- Keeps the inner rings of a robot wheel's two hub bearings apart, so that one nut can clamp both.
- Spindle: aluminium, 130 mm in diameter; a motor inside warms it.
- Bearings: 130 × 165 × 18 mm. Measured from the first one's inboard face, their inner rings lie at 0 to 18 and 60 to 78 mm. Each inner ring is 147.4 mm across; the outer rings turn.
- The hub's shoulder between the outer rings is 42 mm wide.
- Side force from the wheel: up to 2.6 kN, besides the nut's clamp.
- Enclosed and clean. The spacer itself stands still.
- 120 a year.

The gap between the inner rings is 42 mm, and so is the hub's shoulder between the outer ones. If the spacer were shorter, the nut would squeeze the bearings against each other. Its length and the squareness of its ends are therefore what matter.

The outside is 138 mm, well inside the 147.4 mm of the inner rings, so it can't touch anything that turns. The bore is 130.2 mm and slides over the spindle. Inside its chamfers each end still has about 1,200 mm², so 2.6 kN adds only 2 MPa.

That lets me use aluminium, which also grows with the spindle as the motor warms. A steel spacer would lag behind and change the clamp.

It is turned from tube, which wastes less than bar. Edges are chamfered 0.5 mm, so that no burr keeps the ends from lying flat on the rings.

CAD program (CadQuery, mm):

```python
"""Bearing spacer. z = 0 is its inboard end, 18 mm outboard of the first bearing's inboard face.
MAIN_AT gives both bearings' inboard faces from a point 36 mm inboard of the first."""

import cadquery as cq

MAIN_BORE = 130
MAIN_W = 18
MAIN_AT = (36, 96)
RACE_SPACER_D, RACE_SPACER_L = 138, MAIN_AT[1] - MAIN_AT[0] - MAIN_W

result = (
    cq.Workplane("XY")
    .circle(RACE_SPACER_D / 2)
    .circle((MAIN_BORE + 0.2) / 2)
    .extrude(RACE_SPACER_L)
    .edges("%CIRCLE")
    .chamfer(0.5)
)
```
